This plate joins a bag gripper to a robot's tool flange; gripper and bag weigh 90 kg, and braking may double the load. The flange has an 80 mm H7 recess, 10 mm deep, six M10 threads on a 125 mm circle (the first at 30° from x) and a projecting 10 mm diamond pin at x = 62.5, which measures 9.94 mm across its two lands, at +y and -y, and has play along x. Below, two bars 30 mm wide and 240 long run along y at x = ±113, each held by M8 screws from above at y = ±107. Between them hangs an air cylinder, 124 mm along x by 38, with M8 threads in its top at x = ±28. Bars and cylinder meet the plate in one plane. The gripper is changed on site and must come back to the same position. 200 a year.

Position comes from the recess and the pin, so the plate needs a true spigot and one reamed hole. I mill both from a single piece of 6061-T6 plate, which keeps the weight off the robot's payload and avoids a separate centring ring.

The plate measures 256 x 240 x 15 mm and covers both bars. With the load doubled, each bar pulls 0.9 kN at 59 mm from the nearest flange screws. On 218 x 15 mm of metal between the holes that makes about 6.5 MPa, so the thickness serves stiffness.

The spigot is 79.96 mm across and 5 high, with a 0.8 mm chamfer to find the recess. It also gives depth for the cylinder's screws: their heads sink 9 mm from its top and stay below it, with 11 mm of metal under them. The M10 screws come from below and pass beside the cylinder.

The part in CadQuery (millimetres):

```python
"""Seat plate."""

import cadquery as cq

LEAD_IN = 0.8
M8_CLEAR, M8_SINK = 9, 15      # ISO coarse threads and ISO 4762 heads
M10_CLEAR = 11
DOWEL = (10, 20)

FLANGE_BORE = 80
FLANGE_PCD = 125
SEAT = (256, 240, 15)
BEAM_X = 113
SEAT_BOLT_Y = 107
SPIGOT_D = FLANGE_BORE - 0.04
SPIGOT_HIGH = 5

DOWEL_AT = (FLANGE_PCD / 2, 0)
SEAT_BOLTS = [(s * BEAM_X, t * SEAT_BOLT_Y) for s in (-1, 1) for t in (-1, 1)]
PRESS_BOLTS, PRESS_SINK = ((-28, 0), (28, 0)), 9

wide, long, thick = SEAT
seat = (
    cq.Workplane("XY")
    .rect(wide, long)
    .extrude(-thick)
    .edges("|Z")
    .fillet(4)
)
spigot = (
    cq.Workplane("XY")
    .circle(SPIGOT_D / 2)
    .extrude(SPIGOT_HIGH)
    .faces(">Z")
    .edges()
    .chamfer(LEAD_IN)
)

result = (
    seat.union(spigot)
    .faces(">Z")
    .workplane(origin=(0, 0, SPIGOT_HIGH))
    .polarArray(FLANGE_PCD / 2, 30, 360, 6)
    .hole(M10_CLEAR)
    .pushPoints(SEAT_BOLTS)
    .hole(M8_CLEAR)
    .pushPoints(PRESS_BOLTS)
    .cboreHole(M8_CLEAR, M8_SINK, PRESS_SINK)
    .pushPoints([DOWEL_AT])
    .hole(DOWEL[0])
)
```
